- Sits on a servo motor's shaft and drives the large gear of a robot's base.
- Shaft: 22 mm, 37 long from its shoulder, with a 6 mm key and an M8 thread in its end. Distances count from the shoulder.
- Large gear: 88 teeth, module 2, pressure angle 20 degrees; its teeth lie at 20 to 38.
- Distance between axes: 112.
- Torque 9.1 N m at peak, reversing; up to 4,420 rpm.
- Runs in grease, in a room 66 across.
- It must not creep along the shaft.
- 400 a year, one for each robot.

At 112 between axes an 88-tooth gear of module 2 leaves 24 teeth, 52 over the tips. They run from 18 to 38, so they cover the large gear's teeth with 2 to spare toward the motor. The tooth force is 9.1 / 0.024 = 379 N, about 31 MPa at the root.

A plain hub, 34 across and 18 long, carries the teeth out from the shoulder. The whole piece is 38 long on 37 of shaft. That 1 mm matters: a washer under the M8 end screw then presses on the pinion and not on the shaft, and clamps it against the shoulder.

It is turned and hobbed from 42CrMo4, then induction-hardened, because each of its teeth meets 3.7 times as often as one of the gear's. The bore is ground so that the teeth run true at 4,420 rpm. The keyway is broached 2.8 deep, which leaves 7.7 of steel under the tooth roots and 3.2 in the hub.

The part in CadQuery (millimetres):

```python
"""Swing pinion."""

import math
import cadquery as cq

LEAD = 0.5  # lead-in chamfer of seats and spigots
KEY = {10: (3, 1.4), 12: (4, 1.8), 14: (5, 2.3), 19: (6, 2.8), 22: (6, 2.8)}  # DIN 6885: width, depth in the hub


def lathe(profile):
    """Revolves a profile of (radius, height) about the z axis."""
    return cq.Workplane("XZ").polyline(profile).close().revolve(360, (0, 0, 0), (0, 1, 0))


BIG_MOTOR_SHAFT = (22, 45)  # diameter, length
SWING_MODULE = 2
SWING_PINION = 24


def contour(steps, way):
    """The (radius, z) corners of the steps, with a lead-in on each edge that stands out. way: 1 outside, -1 inside."""
    corners = []
    for k, (d, z0, z1) in enumerate(steps):
        r = d / 2
        first = k == 0 or way * (r - steps[k - 1][0] / 2) > LEAD
        last = k == len(steps) - 1 or way * (r - steps[k + 1][0] / 2) > LEAD
        corners += [(r - way * LEAD, z0), (r, z0 + LEAD)] if first else [(r, z0)]
        corners += [(r, z1 - LEAD), (r - way * LEAD, z1)] if last else [(r, z1)]
    return corners


def turn(outer, inner):
    """A turned piece: steps (diameter, from, to) along z, outside and inside."""
    return lathe(contour(outer, 1) + contour(inner, -1)[::-1])


BACKLASH = 0.06  # modules, off each tooth


def involute(module, teeth):
    """Half a tooth from root to tip as (radius, angle from its middle); pressure angle 20."""
    pitch, pressure = module * teeth / 2, math.radians(20)
    base, root, tip = pitch * math.cos(pressure), pitch - 1.25 * module, pitch + module

    def roll(r):
        a = math.acos(min(base / r, 1))
        return math.tan(a) - a

    radii = [root + (tip - root) * k / 4 for k in range(5)]
    return [(r, (math.pi / 2 - BACKLASH) / teeth + roll(pitch) - roll(r)) for r in radii]


def cut_teeth(blank, module, teeth, z0, z1):
    """Hobs the blank; one tooth lies on +x."""
    flank, step = involute(module, teeth), 2 * math.pi / teeth

    def spot(r, a):
        return (r * math.cos(a), r * math.sin(a))

    hob = cq.Workplane("XY", origin=(0, 0, z0)).circle(flank[-1][0] + 2)
    hob = hob.moveTo(*spot(flank[0][0], -flank[0][1]))
    for k in range(teeth):
        rise = [spot(r, k * step - a) for r, a in flank]
        fall = [spot(r, k * step + a) for r, a in flank]
        hob = (
            hob.threePointArc(rise[2], rise[4])
            .lineTo(*spot(flank[-1][0] + 0.5, k * step))
            .lineTo(*fall[4])
            .threePointArc(fall[2], fall[0])
        )
        if k < teeth - 1:
            hob = hob.lineTo(*spot(flank[0][0], (k + 1) * step - flank[0][1]))
    return blank.cut(hob.close().extrude(z1 - z0))


def keyway(body, bore, z0, z1):
    width, depth = KEY[bore]
    slot = cq.Workplane("XY", origin=(0, 0, z0)).box(bore / 2 + depth, width, z1 - z0, centered=(False, True, False))
    return body.cut(slot)


OUTER = ((34, 0, 18), (SWING_MODULE * (SWING_PINION + 2), 18, 38))
INNER = ((BIG_MOTOR_SHAFT[0], 0, 38),)

pinion = turn(OUTER, INNER)
pinion = cut_teeth(pinion, SWING_MODULE, SWING_PINION, *OUTER[1][1:])
pinion = keyway(pinion, *INNER[0])

result = pinion
```
